- Covers a tilting camera head and carries an accessory rail.
- Datum: tilt axis, middle of the head; x right, y forward, z up, in mm.
- Inner bracket: sides at x ±17.5, M2 threads at y 15.3 and 35.3, z 17.3.
- Servo screws: heads 3.4 across stand 1.2 out from the bracket's sides, at y 8.3, z 10.25 on both, and at z ±10.25, y 32.75 on the right and y 29 on the left. The servo's lead leaves on the right at y 14.2, z -4.6.
- Camera: board 25 wide; lens tip at y 63.9, z 3.7, seeing 160°.
- Lamp: 15 across, centre z 21.8, tip at y 56.5. Leads arch to z 26.5.
- Rail: foot 15.6 wide, 56 long, centred at y 21.1; two M4 screws 40 apart need threads.
- Fixed arms at x 17.9 to 19.1 and -20.3 to -19.1: 10.8 radius round the axis, then back and down at 45°, 21.6 wide. The head tilts from 30° down to 90° up.
- Load: 0.2 kg on the rail; 13 N when lifted by it.
- Dry rooms; 2,000 a year.

The lamp sets the height and the bracket the width. With the roof's top at z 31.8, 1.3 mm remains over the lamp. The walls lie directly on the bracket, 37.4 mm across outside. I use 1.2 mm 5052, laser cut and bent four times: a flat roof, two 45° shoulders, two walls. The folds stiffen the thin roof under the rail.

The rail's M4 threads are clinch nuts in two 5.4 mm holes, 40 mm apart. Four countersunk M2 screws hold the walls.

The right wall shares its plane with a fixed arm, so the walls are cut away round the axis. Their lower edge there stays at z 12.5, outside the arm's 10.8 mm radius. The cut runs forward to y 34.9 for the servo's lead and screw heads, which it clears by 0.45 mm or more. The rear edge slopes at nearly 45°, and at 90° up it stands about 0.7 mm from the arm.

The roof ends 1.7 mm ahead of the lens, 86° off its axis, outside the 80° that it sees. Slots beside the camera let air through.

The model, in CadQuery:

```python
"""Hood. About the tilt axis."""

import math
import cadquery as cq

ROOT2, TAN22 = math.sqrt(2), math.tan(math.radians(22.5))
CLINCH_HOLE = {2: 4.2, 2.5: 4.2, 4: 5.4}
PLATE_T = 1.5
SERVO_FACE = 16
THIN_T = 1.2
HOOD_HALF = SERVO_FACE + PLATE_T + THIN_T
HOOD_TOP = 31.8
SHOULDER = 8.3
HOOD_SCREWS = [(35.3, 17.3), (15.3, 17.3)]
RAIL_Y = 21.1
RAIL_SCREWS = (-20, 20)


def bend(x, z, start, y0, y1):
    """A 45 degree bend of inside radius THIN_T about (x, z), from y0 to y1; start is its first angle from the vertical."""
    def at(radius, angle):
        a = math.radians(start + angle)
        return x + radius * math.sin(a), z + radius * math.cos(a)

    return (
        cq.Workplane("XZ", origin=(0, y1, 0))
        .moveTo(*at(THIN_T, 0))
        .lineTo(*at(2 * THIN_T, 0))
        .threePointArc(at(2 * THIN_T, 22.5), at(2 * THIN_T, 45))
        .lineTo(*at(THIN_T, 45))
        .threePointArc(at(THIN_T, 22.5), at(THIN_T, 0))
        .close()
        .extrude(y1 - y0)
    )


setback = 2 * THIN_T * TAN22
flat, slope_l, wall_top = HOOD_HALF - SHOULDER - setback, SHOULDER * ROOT2 - 2 * setback, HOOD_TOP - SHOULDER - setback
front, rear, brow, nape = 65.6, -10, 61.5, -6.3
vent_rear, vent_front, vent_top, vent_pitch, vent_h = 38.7, 45, 10.2, 3.5, 2
drop = vent_front - vent_rear

top = (
    cq.Workplane("XY", origin=(0, 0, HOOD_TOP - THIN_T))
    .polyline([(0, rear - 4), (flat - 4, rear - 4), (flat, rear), (flat, front), (0, front)])
    .close()
    .extrude(THIN_T)
    .edges("|Z").edges("<Y").edges(">X")
    .fillet(1)
)

# x runs toward the rear, y down the slope
shoulder_plane = cq.Plane(
    origin=(flat + THIN_T / ROOT2, 0, HOOD_TOP - 2 * THIN_T + THIN_T / ROOT2),
    xDir=(0, -1, 0),
    normal=(1, 0, 1),
)
shoulder = (
    cq.Workplane(shoulder_plane)
    .polyline([(-front, 0), (-rear, 0), (-rear, 6.3), (-nape, slope_l), (-brow, slope_l), (-brow, 7), (-front, 2.8)])
    .close()
    .extrude(THIN_T)
    .edges("|(1,0,1)").edges("not (<Z or >Z)")
    .fillet(1)
)

wall = (
    cq.Workplane("YZ", origin=(HOOD_HALF - THIN_T, 0, 0))
    .polyline([(brow, wall_top), (brow, 19.3), (57.6, 15.3), (57.6, -3.3), (47.7, -13), (39.5, -13), (34.9, -8.5), (34.9, 11.7), (32.2, 14.4), (19.9, 14.4), (18.9, 13.6), (12.2, 13.6),
               (10.9, 12.5), (nape + wall_top - 12.5 + 0.7, 12.5), (nape, wall_top)])
    .close()
    .extrude(THIN_T)
    .edges("|X").edges("not >Z")
    .fillet(1)
)
for k in range(5):
    z = vent_top - k * vent_pitch
    if k < 4:
        points = [(vent_rear, z), (vent_rear, z - vent_h), (vent_front, z - vent_h - drop), (vent_front, z - drop)]
    else:
        points = [(vent_rear, z), (vent_rear, z - vent_h - 1), (vent_rear + 2.6, z - drop + 0.7), (vent_front - 0.7, z - drop + 0.7)]
    vent = (
        cq.Workplane("YZ", origin=(HOOD_HALF - THIN_T, 0, 0))
        .polyline(points)
        .close()
        .extrude(THIN_T)
        .edges("|X")
        .fillet(0.25)
    )
    wall = wall.cut(vent)
wall = (
    wall.faces(">X")
    .workplane(origin=(HOOD_HALF, 0, 0))
    .pushPoints(HOOD_SCREWS)
    .cskHole(2.4, 3.8, 90)
)

hood = (
    top.union(bend(flat, HOOD_TOP - 2 * THIN_T, 0, rear, front))
    .union(shoulder)
    .union(bend(HOOD_HALF - 2 * THIN_T, wall_top, 45, nape, brow))
    .union(wall)
    .mirror("YZ", union=True)
)
hood = (
    hood.faces(">Z")
    .workplane(origin=(0, 0, HOOD_TOP))
    .pushPoints([(0, RAIL_Y + y) for y in RAIL_SCREWS])
    .hole(CLINCH_HOLE[4])
)

result = hood
```
